- Floor of an electric laboratory bath, 64 N full; 4,000 a year. Millimetres from the oval's centre, z up from the bench.
- A plastic housing stands on it at z 8: inside radius 103.4 about x ±18, plus a front bay 123 wide about x -36. Its 3.9 screws rise at (±108,0), (-30,-91) to a face at z 16, and at (0,102), (-89,102) to z 50.
- Central tie: a 9 mm spring pushes up with 45 N at z 33, round a 6 mm shank.
- M3 threads at z 16: (-89,81), (14,78.5), (-6,58), (29,91), (±76,±49), (23.5,-85); at z 31: (-16.5,52), (16.5,-52). Board rest: (-16,93), z 16.
- M4 earths at z 20: (-7,-25), (16.5,97.5).
- Rear C14 inlet: window 27.5 x 20 at y -109, z 27.5, wall 2.5; 150 N push. It stands in a rear opening of the housing, 37.4 wide at z 8 and 36.7 at its top, z 43.5.
- Feet: 6 mm holes, (±86,±57), floor z 5 to 8. Panel toes: slots 11 x 3 at (16,107), (-76,107). The panel's floor rests on the front rim: its underside starts at y 111, z 10.3 and rises forward at 25 degrees.
- A triac at (-6,58) sheds 6 W. Cooling air enters from below; a rod must reach (-26.5,10).

The base must be a floor, a heat sink, an earth and a carrier for posts of many heights. Pressure die casting in aluminium A380 gives all of that in one piece.

- The floor is 3 mm thick. Posts taper 1.5 degrees and the air openings 3 degrees, so they leave the die in a straight pull. The inlet's window and the rear face of its wall need a slide that draws to the rear.
- Housing screws and tie spring sit in deep counterbores from below, which leave 4 mm of metal over them.
- An oval rib up to z 31, with webs across the grille, carries the two threads at that height.
- The triac gets a solid pad, 9 x 15 mm at its foot, instead of a slim post, to lead its 6 W into the floor.
- The inlet's wall leans by its draft on both faces, so it stays an even 2.5 mm for the snap barbs. A triangular brace at each side backs it against the connector's push.
- Threads are drilled and tapped after casting: M3 8.2 mm deep, M4 10 mm.

The model, in FreeCAD:

```python
"""Base."""

import FreeCAD as App
import Part
from FreeCAD import Vector
from math import atan2, cos, degrees, radians, sin, sqrt, tan

END = 18
WALL = 3
SKIRT_Z, SEAT_Z, KNEE_Z, SHOULDER_Z, TOP_Z = 8, 17.5, 74, 189, 191
KNEE_R = 118
TOP_R = 121.5
SKIN = [(106, SKIRT_Z), (109.5, 38), (KNEE_R, KNEE_Z), (TOP_R, SHOULDER_Z), (119.5, TOP_Z)]
LEDGE_Z, LEDGE_R = 179, (117, 118.2)  # a ledge high inside the housing
ROOM = [(103.2, SEAT_Z), *((r - WALL, z) for r, z in SKIN[1:3]), (116.2, 113), *((r, LEDGE_Z) for r in LEDGE_R), (TOP_R - WALL, SHOULDER_Z), (118.6, TOP_Z)]
HOOD_CLEAR = 36.6
HOOD_Z = 43.5
POD_X = -36
POD_W = 128
LOW_SCREWS, HIGH_SCREWS = [(108, 0), (-108, 0), (-30, -91)], [(0, 102), (-89, 102)]
POST_Z = 50
PAN_T = 2
PAN_FLOOR = 64
PLATE_T = 6
PLATE_Z = PAN_FLOOR - PAN_T - PLATE_T
BOSS_L = 13
SHOULDER_D = 6
SHOULDER_L = 25
SPRING_D = 9
SPRING_L = 15
SPRING_Z = PLATE_Z - BOSS_L - SHOULDER_L
BASE_Z, BASE_R, BASE_FRONT, CAST_DRAFT, ROOT_R, HEAD_FLOOR = 5, 104.5, 112, 1.5, 0.9, 4
VENT_R = (77.5, 95)
VENTS = [(7, 31), (49, 62), (65, 79), (149, 173), (187, 211), (229, 241), (244, 257), (276, 283), (285, 292), (294, 301), (303, 310), (329, 353)]
GRILLE_R, GRILLE_X, GRILLE_W, GRILLE_PITCH, GRILLE_ROWS = 64.5, 26.5, 13, 16, [(4, 33.5), (37, 70)]
RING_R, RING_Z, CHANNEL_X, WEB_Y, BRACE_X = 67.5, 31, 16.5, 17, 15.9
FEET, FOOT_HOLE = [(x, y) for x in (-86, 86) for y in (-57, 57)], 6
TOES_X, TOE_Y, TOE_W = (16, -76), 107, 10
INLET_Y, INLET_Z, INLET_CUT, TONGUE_Z = -109, 27.5, (27.5, 20), 13  # panel cut-out of an IEC 60320 C14 inlet
INLET_T = 2.5  # the panel thickness that its barbs are made for
SHIELD_SCREWS = [(-CHANNEL_X, 52), (CHANNEL_X, -52)]
TIE_POST_Z = SPRING_Z + SPRING_L + HEAD_FLOOR
BLOCK_AT = (29.5, -85)
POLE_X = 6
POLES = [(BLOCK_AT[0] + way * POLE_X, BLOCK_AT[1]) for way in (-1, 1)]
BLOCK_SCREW = POLES[0]
BAFFLE_T = 1.5
BAFFLE_SCREWS = [(29, 91), *((x, y) for x in (-76, 76) for y in (-49, 49))]
RIM_Z, STAND_Z, EARTH_Z = 13.5, SEAT_Z - BAFFLE_T, 20
EARTHS = [(-7, -25), (16.5, 97.5)]
TAPS = {3: (2.5, 8.2, 9.2), 4: (3.3, 10, 11.5)}  # thread: drill, depth of thread, depth of drill
LEAN = 25
FLOOR_L = 43
PANEL = App.Placement(Vector(POD_X, 150, 28.5), App.Rotation(Vector(1, 0, 0), 90 + LEAN))
POWER_AT = (-94, 71)
POWER_SCREWS = [(5, 10), (108, 7.5)]
POWER_REST = (78, 22)
TRIAC_X = 88
TRIAC_HOLE_Y = -13
*POWER_POSTS, REST_AT, TRIAC_AT = [(POWER_AT[0] + x, POWER_AT[1] + y) for x, y in (*POWER_SCREWS, POWER_REST, (TRIAC_X, TRIAC_HOLE_Y))]
UP = Vector(0, 0, 1)


def oval(section):
    """A section in the XZ plane, run round the oval plan."""
    start = section.rotated(Vector(), UP, -90).translated(Vector(END, 0, 0))
    half = start.revolve(Vector(END, 0, 0), UP, 180).fuse(start.extrude(Vector(-2 * END, 0, 0)))
    return half.fuse(half.rotated(Vector(), UP, 180))


def ring(rows):
    points = [Vector(r, 0, z) for r, z in rows]
    return oval(Part.Face(Part.makePolygon([*points, points[0]])))


def tub(rows):
    return ring([(0, rows[0][1]), *rows, (0, rows[-1][1])])


def rectangle(x, y, z, width, depth):
    corners = [Vector(x + i * width / 2, y + j * depth / 2, z) for i, j in ((-1, -1), (1, -1), (1, 1), (-1, 1))]
    return Part.makePolygon([*corners, corners[0]])


def disc(x, r):
    return Part.Face(Part.Wire(Part.makeCircle(r, Vector(x, 0, BASE_Z))))


def drafted(x, y, width, depth, z0, z1, draft):
    """A block about (x, y), of that size at z0, which narrows toward z1."""
    less = 2 * abs(z1 - z0) * tan(radians(draft))
    return Part.makeLoft([rectangle(x, y, z, width - d, depth - d) for z, d in ((z0, 0), (z1, less))], True, True)


def post(x, y, d, z0, z1, draft):
    """A round post, of that diameter at z0, which narrows toward z1."""
    high = abs(z1 - z0)
    return Part.makeCone(d / 2, d / 2 - high * tan(radians(draft)), high, Vector(x, y, z0), Vector(0, 0, z1 - z0))


def rounded(face, r, high, draft=0):
    """A block on the face, with its corners rounded, which narrows upward."""
    heart = face.makeOffset2D(-r)
    low = heart.makeOffset2D(r)
    top = heart.makeOffset2D(r - high * tan(radians(draft))).translated(Vector(0, 0, high))
    return Part.makeLoft([low.Wires[0], top.Wires[0]], True, True)


def across(points):
    """A prism along x, from its section in the YZ plane."""
    section = [Vector(-30, y, z) for y, z in points]
    return Part.Face(Part.makePolygon([*section, section[0]])).extrude(Vector(60, 0, 0))


def on_round(angle):
    """The middle of the half round on that side"""
    return Vector(END if cos(radians(angle)) > 0 else -END, 0, BASE_Z)


def sector(r0, r1, start, stop):
    middle = on_round(start)
    out = Vector(cos(radians(start)), sin(radians(start)), 0)
    return Part.makeLine(middle + out * r0, middle + out * r1).revolve(middle, UP, stop - start)


def base_plan(r, inset, z, less=0):
    """The outline at that height, drawn in by less, which rounds its two inner corners."""
    left, right = POD_X - POD_W / 2 + inset, POD_X + POD_W / 2 - inset
    left_y, right_y = sqrt(r ** 2 - (left + END) ** 2), sqrt(r ** 2 - (right - END) ** 2)
    left_angle, right_angle = degrees(atan2(left_y, left + END)), degrees(atan2(right_y, right - END))
    front = Part.makePolygon([
        Vector(right - less, right_y, z),
        Vector(right - less, BASE_FRONT - less, z),
        Vector(left + less, BASE_FRONT - less, z),
        Vector(left + less, left_y, z),
    ])
    edges = [Part.makeLine(Vector(-END, less - r, z), Vector(END, less - r, z))]
    edges.append(Part.makeCircle(r - less, Vector(END, 0, z), UP, -90, right_angle))
    if less:
        edges.append(Part.makeCircle(less, Vector(right, right_y, z), UP, 180, 180 + right_angle))
    edges.extend(front.Edges)
    if less:
        edges.append(Part.makeCircle(less, Vector(left, left_y, z), UP, left_angle - 180, 0))
    edges.append(Part.makeCircle(r - less, Vector(-END, 0, z), UP, left_angle, 270))
    return Part.Wire(edges)


def base_openings():
    grid = [(GRILLE_X + column * GRILLE_PITCH, way * (low + high) / 2, high - low) for column in range(4) for low, high in GRILLE_ROWS for way in (-1, 1)]
    right = Part.makeCompound([Part.Face(rectangle(x, y, BASE_Z, GRILLE_W, length)) for x, y, length in grid if y > -30])
    right = right.common(disc(END, GRILLE_R)).cut(disc(8, 50))
    left = Part.makeCompound([Part.Face(rectangle(-x, y, BASE_Z, GRILLE_W, length)) for x, y, length in grid])
    left = left.common(disc(-END, GRILLE_R))
    openings = [cell for cell in right.Faces + left.Faces if cell.Area > 50]
    openings += [sector(*VENT_R, start, stop) for start, stop in VENTS]
    return [rounded(opening, 1.5, SKIRT_Z - BASE_Z, 3) for opening in openings]


SCREW_POSTS = [(x, y, STAND_Z) for x, y in LOW_SCREWS] + [(x, y, POST_Z) for x, y in HIGH_SCREWS]
BASE_TAPS = [(x, y, STAND_Z, 3) for x, y in [*POWER_POSTS, *BAFFLE_SCREWS, BLOCK_SCREW, TRIAC_AT]] + [(x, y, RING_Z, 3) for x, y in SHIELD_SCREWS] + [(x, y, EARTH_Z, 4) for x, y in EARTHS]


def counterbores():
    """What the fixed half of the die sinks into the underside."""
    slope = 2 * tan(radians(CAST_DRAFT))
    bores = [post(x, y, d + slope * (z - HEAD_FLOOR - BASE_Z), BASE_Z, z - HEAD_FLOOR, CAST_DRAFT) for x, y, z, d in [*((*p, 8.2) for p in SCREW_POSTS), (0, 0, TIE_POST_Z, SPRING_D + 0.7)]]
    return [*bores, drafted(0, INLET_Y - 2, 31, 5, SKIRT_Z, TONGUE_Z - 2.5, 3)]


def base_rim():
    """The upstand inside the housing, cut down under the panel's floor"""
    r = ROOM[0][0] - 0.1
    room = tub([(r - 3, SKIRT_Z), (r - 2.7, RIM_Z)])
    room = room.fuse(drafted(POD_X, BASE_FRONT - 32.5, POD_W - 11, 60, RIM_Z, SKIRT_Z, 3)).removeSplitter()
    room = room.makeChamfer(ROOT_R, [e for e in room.Edges if e.BoundBox.ZMax < SKIRT_Z + 0.01])
    less = (RIM_Z - SKIRT_Z) * tan(radians(3))
    # the inner corners start from a hair's radius, so that both outlines have the same edges
    rim = Part.makeLoft([base_plan(r, 2.9, SKIRT_Z, 0.002), base_plan(r, 2.9, RIM_Z, less)], True, True)
    panel = Part.makeBox(POD_W, 20, FLOOR_L + 4, Vector(-POD_W / 2, 0, 0)).transformed(PANEL.toMatrix())
    return rim.cut(room).cut(panel)


def base_casting():
    channel = 2 * RING_R + 5
    wall_ring = ring([(RING_R - 1.7, SKIRT_Z), (RING_R + 1.7, SKIRT_Z), (RING_R + 1, RING_Z), (RING_R - 1, RING_Z)])
    parts = [wall_ring.cut(Part.makeBox(2 * CHANNEL_X, channel, 2 * RING_Z, Vector(-CHANNEL_X, -channel / 2, -RING_Z)))]
    for side in (-1, 1):  # a web across each grille
        parts.append(drafted(side * CHANNEL_X, 0, 3.3, channel, SKIRT_Z, RING_Z, CAST_DRAFT))
        parts.append(drafted(side * (CHANNEL_X + 33.5), WEB_Y, 68, 3.3, SKIRT_Z, RING_Z, CAST_DRAFT))
    parts += [post(x, y, d + (z - SKIRT_Z) / 20, SKIRT_Z, z, CAST_DRAFT) for x, y, z, d in [*((*p, 13) for p in SCREW_POSTS), (0, 0, TIE_POST_Z, 14.5)]]
    parts += [post(x, y, 2 * d + (z - SKIRT_Z) / 20, SKIRT_Z, z, CAST_DRAFT) for x, y, z, d in [*BASE_TAPS, (*REST_AT, STAND_Z, 2)]]
    # leads the triac's 6 W into the base
    parts.append(rounded(Part.Face(rectangle(TRIAC_AT[0], TRIAC_AT[1] + 3.5, SKIRT_Z, 9, 15)), 2, STAND_Z - SKIRT_Z, CAST_DRAFT))
    plate = Part.Face(base_plan(BASE_R, 1.5, BASE_Z)).extrude(Vector(0, 0, SKIRT_Z - BASE_Z))
    casting = plate.multiFuse(parts).removeSplitter()

    top = [f for f in casting.Faces if abs(f.CenterOfMass.z - SKIRT_Z) < 1e-4]
    outline = max(top, key=lambda f: f.Area).OuterWire.Edges
    roots = [e for f in top for e in f.Edges if not any(e.isSame(o) for o in outline)]
    casting = casting.makeFillet(ROOT_R, roots)

    # tongue and wall for the inlet; the wall leans by its draft, and so is evenly thick
    wall = [(INLET_Y + t - (z - INLET_Z) * tan(radians(CAST_DRAFT)), z) for t, z in ((INLET_T, TONGUE_Z), (INLET_T, HOOD_Z - 1), (0, HOOD_Z - 1), (0, TONGUE_Z + 0.4))]
    tongue = across([(-116, SKIRT_Z), (-BASE_R + 2, SKIRT_Z), (-BASE_R + 1.7, TONGUE_Z), *wall, (-115.8, TONGUE_Z)])
    tongue = tongue.common(drafted(0, -110, HOOD_CLEAR, 40, SKIRT_Z, HOOD_Z, 1))
    brace = across([(INLET_Y + 2, TONGUE_Z), (INLET_Y + 8.4, TONGUE_Z), (INLET_Y + 2, HOOD_Z - 1)])  # one at each side of the inlet
    braces = [brace.common(drafted(side * BRACE_X, INLET_Y, 3.3, 30, TONGUE_Z, HOOD_Z, CAST_DRAFT)) for side in (-1, 1)]
    casting = casting.fuse(base_rim())
    casting = casting.multiFuse([tongue, *braces]).removeSplitter()

    width, high = INLET_CUT
    casting = casting.cut(Part.makeBox(width, 6, high, Vector(-width / 2, INLET_Y - 3, INLET_Z - high / 2)))
    casting = casting.cut(counterbores())
    casting = casting.cut([post(x, y, d, z, z - HEAD_FLOOR, 3) for x, y, z, d in [*((*p, 5.2) for p in SCREW_POSTS), (0, 0, TIE_POST_Z, SHOULDER_D + 1)]])
    casting = casting.cut(base_openings())
    toes = [rounded(Part.Face(rectangle(x, TOE_Y, BASE_Z, TOE_W + 1, 3)), 0.4, SKIRT_Z - BASE_Z) for x in TOES_X]
    feet = [Part.makeCylinder(FOOT_HOLE / 2, SKIRT_Z - BASE_Z, Vector(x, y, BASE_Z)) for x, y in FEET]
    return casting.cut(toes + feet)


def make_base():
    base = base_casting()
    threads, drills = [], []
    for x, y, z, d in BASE_TAPS:
        drill, thread_depth, drill_depth = TAPS[d]
        threads.append(Part.makeCylinder(d / 2, thread_depth, Vector(x, y, z - thread_depth)))
        drills.append(Part.makeCylinder(drill / 2, drill_depth, Vector(x, y, z - drill_depth)))
    return base.cut(threads).cut(drills)


result = make_base()
Part.show(result)
```
